Between the end wheels of a toy's rubber track, small rollers hold up the upper run and back the lower one over bumps. The vehicle uses four, so 400,000 a year.

Requirements, with distances outward from the track's middle plane:
- The inner face of the band passes 13 mm from the roller's axis.
- The band has cogs 1.3 mm high from 6 to 12 mm off the middle, and central lugs 4.6 mm high and up to 6.6 wide. The roller must clear the cogs and guide the lugs.
- A knurled steel pin of 2.5 mm turns in the frame and carries the roller. It comes out of the frame's boss at -5.2 and ends at +1.3. Nothing else holds the roller.
- Load: up to 4 N, the whole vehicle on one roller, at about 1,800 rpm.
- The track is 24 mm wide, and the roller must not stand out of it.

The pin turns in the frame, so the roller needs grip and no bearing. ABS, injection moulded, holds a knurl well. The hole is 2.46 mm for the 2.5 mm pin and takes in 6.3 mm of it; the 0.3 mm chamfer at its mouth and the 0.4 mm one on the pin's tip leave 5.6 mm of grip. Beyond the pin's tip it goes on to the outside, widening from 2.9 to 3.2 mm.

Two flanges carry the band on the bare strip from 3.8 to 5 mm off the middle. Their radius is 12.98 mm. The drum beside them is 11.66, which lets the 1.3 mm cogs pass. Between the flanges a groove 7.6 mm wide guides the lugs. Its floor is the 6.4 mm hub, far below the lug tips.

Open dishes on both sides keep the walls near 1.2 mm, and cheeks in the mould form the groove. At 21 mm the roller stays 1.5 mm inside each edge of the track. A small key stands in the outer dish.

CAD program (CadQuery, mm):

```python
"""Track roller."""

import math
import cadquery as cq

DRAFT = 1
PRESS = 0.04
TRACK_Y = 63
COG_H = 1.3
WHEEL_WALL = 1.2
GROOVE_W = 7.6
GROOVE_DRAFT = 2
DISH_Z = GROOVE_W / 2 + WHEEL_WALL
ROLLER_R, ROLLER_W, ROLLER_HUB_D, ROLLER_HOLE_D, KEY_W, KEY_H = 13, 21, 5.4, 2.9, 2.4, 1.6
WHEEL_PIN_D = 2.5
WHEEL_PIN_L = 20
FRAME_SEAT = 44.5
END_PLAY = 0.2
LEAD_IN = 0.3


def lean(height, angle=DRAFT):
    return height * math.tan(math.radians(angle))


def drum_half(drum_r, flange_r, width, hub_r):
    """From the groove's floor out to the rim, and back into the dish."""
    groove, rim = GROOVE_W / 2, width / 2
    outside, inside = drum_r - lean(rim - DISH_Z), drum_r - WHEEL_WALL
    return [
        (hub_r, groove - lean(flange_r - hub_r, GROOVE_DRAFT)),
        (flange_r, groove),
        (flange_r - 0.05, DISH_Z),
        (drum_r, DISH_Z),
        (outside, rim),
        (inside, rim),
        (inside - lean(rim - DISH_Z), DISH_Z),
    ]


drum, pin_end = ROLLER_R - COG_H - 0.04, FRAME_SEAT - END_PLAY + WHEEL_PIN_L - TRACK_Y
rim = ROLLER_W / 2
pin_r = (WHEEL_PIN_D - PRESS) / 2

half = drum_half(drum, ROLLER_R - 0.02, ROLLER_W, (ROLLER_HUB_D + 1) / 2)
hub_and_bore = [
    (ROLLER_HUB_D / 2, DISH_Z),
    (ROLLER_HUB_D / 2 - lean(rim - DISH_Z), rim),
    (ROLLER_HOLE_D / 2 + lean(rim - pin_end), rim),
    (ROLLER_HOLE_D / 2, pin_end),
    (pin_r, pin_end),
    (pin_r, -DISH_Z + LEAD_IN),
    (pin_r + LEAD_IN, -DISH_Z),
]

# Two dishes back to back, joined across the lugs' groove by the hub
roller = (
    cq.Workplane("XZ")
    .polyline(half + hub_and_bore + [(r, -z) for r, z in half[::-1]])
    .close()
    .revolve(360, (0, 0, 0), (0, 1, 0))
)

# Rounded rims
roller = (
    roller.edges("%CIRCLE")
    .filter(lambda e: e.radius() > ROLLER_HUB_D and abs(abs(e.Center().z) - rim) < 0.01)
    .fillet(0.4)
)

# Rounded flanges and dish corners
roller = (
    roller.edges("%CIRCLE")
    .filter(
        lambda e: e.radius() > ROLLER_HUB_D
        and abs(e.radius() - drum) > 0.01
        and abs(abs(e.Center().z) - DISH_Z) < 0.01
    )
    .fillet(0.6)
)

key = (
    cq.Workplane("XY", origin=(0, drum - WHEEL_WALL - KEY_H / 2 + 0.4, DISH_Z - 0.2))
    .placeSketch(cq.Sketch().rect(KEY_W, KEY_H + 0.8).vertices().fillet(0.5))
    .extrude(rim - 1 - (DISH_Z - 0.2), taper=DRAFT)
)

result = roller.union(key)
```
